- Ties a swinging end wall to the side wall of a V-shaped firebox, so that the V can't spread under load. It must also draw the V in as the end wall closes.
- Datum: the side wall's inner face (height 0); x inward from the grill's end; z along the slope from the rivets' line.
- Fixed through the side wall by two 3 mm rivets at x = 15 and 24, z = 0.
- The end wall is 0.76 mm sheet. It arrives from larger x and must stop with its outer face at x = 8.95.
- It has a closed slot, 3.5 mm wide, centred at z = 9.3, from height 6 to 16.5. That is at the upper position, which takes the pull; the slot at the lower one only guides, and is 6.5 mm wide, from height 4 to 16.5.
- Before closing, the side wall stands 4.6 mm too far out, at worst 8.8 mm.
- Pull when shut: 65 N, away from the side wall.
- A rail's web fills the space below x = 3.8.
- Two positions an end, 80,000 pieces a year. Hot, greasy, wet.

The slot stands square to the side wall, so the hook must too. A flat base, 24.5 × 14 mm, takes both rivets, and a prong is bent up from its long side, so that the pull acts in the prong's own plane. The piece is 1.52 mm 430 stainless, stamped complete in a progressive die.

The prong points inward, toward the arriving wall. Its underside slopes from height 13.5 down to 6 over 10 mm, about 37°, and so draws the V in by up to 7.5 mm. That covers the usual 4.6 mm; in the worst case the user nudges the walls together a little first. A 2 mm flat follows, where the slot's edge rests under load, and then a shoulder at x = 8.95 stops the end wall.

The bend's root is the weak place: 65 N acts 2.3 mm beside it on a strip 4.5 mm wide, 148 N·mm / 1.7 mm³ = 86 MPa. The pull's offset along x adds about 45 MPa.

CAD program (CadQuery, mm):

```python
"""Keeper. Lies on the long wall (y = 0), x being the inset. The end wall's slot runs down the lead-in into the throat, and stops at the shoulder."""

import math

import cadquery as cq

THICK = 1.52
RIVET_HOLE = 3.2
RIVET_INSETS = (15, 24)
PIN_BORE = 3.3
LUG_WIDTH = 14
LUG_INSET = 29
HINGE_INSET = 7.3
FLAP_INSET = HINGE_INSET + PIN_BORE / 2
HOOK_INSET, HOOK_TIP, THROAT_WIDTH = 4.5, 21, 2
HOOK_THROAT, HOOK_BACK, HOOK_NOSE, HOOK_PEAK = 6, 11, 13.5, 15  # heights above the long wall; the lead-in runs from nose to throat


def curled(workplane, radius, angle, leg, thickness):
    """Section of one bend about the origin. It starts on +y, turns toward -x, and has a flat leg along +x."""
    outer = radius + thickness

    def at(r, turn):
        return -r * math.sin(math.radians(turn)), r * math.cos(math.radians(turn))

    return (
        workplane.moveTo(leg, outer)
        .lineTo(0, outer)
        .threePointArc(at(outer, angle / 2), at(outer, angle))
        .lineTo(*at(radius, angle))
        .threePointArc(at(radius, angle / 2), (0, radius))
        .lineTo(leg, radius)
        .close()
    )


edge, root, ramp = LUG_WIDTH / 2, 2 * THICK, FLAP_INSET + THROAT_WIDTH
hook = [(HOOK_INSET, root), (FLAP_INSET, root), (FLAP_INSET, HOOK_THROAT), (ramp, HOOK_THROAT),
        (HOOK_TIP, HOOK_NOSE), (HOOK_TIP, HOOK_PEAK), (ramp, HOOK_BACK), (HOOK_INSET, HOOK_BACK)]

lug = (
    cq.Workplane("XZ")
    .moveTo(HOOK_INSET, 0)
    .rect(LUG_INSET - HOOK_INSET, LUG_WIDTH, centered=(False, True))
    .extrude(-THICK)
    .edges("|Y and >X")
    .fillet(2)
    .cut(
        cq.Workplane("XZ")
        .pushPoints([(inset, 0) for inset in RIVET_INSETS])
        .circle(RIVET_HOLE / 2)
        .extrude(-THICK)
    )
)

bend = curled(
    cq.Workplane("YZ", origin=(HOOK_INSET, root, edge)), THICK, 90, 1, THICK
).extrude(FLAP_INSET - HOOK_INSET)

blade = cq.Workplane("XY", origin=(0, 0, edge + THICK)).polyline(hook).close().extrude(THICK)
corners = [
    blade.edges(cq.selectors.NearestToPointSelector((x, y, edge + 1.5 * THICK))).val()
    for x, y in hook[-3:]
]
blade = blade.newObject(corners).fillet(0.8)

result = lug.union(bend).union(blade)
```
